- Carries heat from a flash memory package to a metal cooler above it.
- The package is 14 x 18 mm, with a flat top. It gives off up to 3 W.
- The cooler is flat and rides on springs. It settles about 0.8 mm above the package, and presses with about 5.3 N on each pad, or up to 8.3 N when only one drive is fitted.
- Package heights vary by 0.3 mm between drives, and the cooler may sit slightly askew.
- The pad should cost no more than 5 K between package and cooler.
- When the owner lifts the cooler to change a drive, the pad should stay in place on it, with no glue to clean off.
- Indoor air, up to 70 °C at the package.
- Four to a card: 80,000 a year.

The cooler sets the force, so the pad's area sets the pressure. A 12 mm square has 144 mm² and takes 37 kPa at 5.3 N. At 8.3 N it takes 58 kPa and is squeezed further, which needs a test. It also leaves 1 mm each side on the package's narrow way for placing.

I choose an ultra-soft silicone sheet filled with ceramic, which gives about a fifth at 40 kPa. A 1 mm sheet therefore settles to the 0.8 mm gap, and has enough give left for a cooler that sits askew. At 5 W/mK its resistance is 0.8 mm / (5 W/mK x 144 mm²) = 1.1 K/W, so 3 W costs 3.3 K of the 5 K allowed.

The sheet's own tack holds the pad to the cooler, without glue. A plain sheet is just as tacky on its other face, and the pad could stay on the package when the cooler is lifted. The sheet must therefore be ordered with one low-tack face, which goes toward the package. It is cut with a steel-rule die, and its corners have a 1 mm radius.

The model, in CadQuery:

```python
"""Thermal pad."""

import cadquery as cq

PAD_W = 12
PAD_R = 1
PAD_T = 1
thickness = PAD_T

result = (
    cq.Workplane("XY")
    .rect(PAD_W, PAD_W)
    .extrude(thickness)
    .edges("|Z")
    .fillet(PAD_R)
)
```
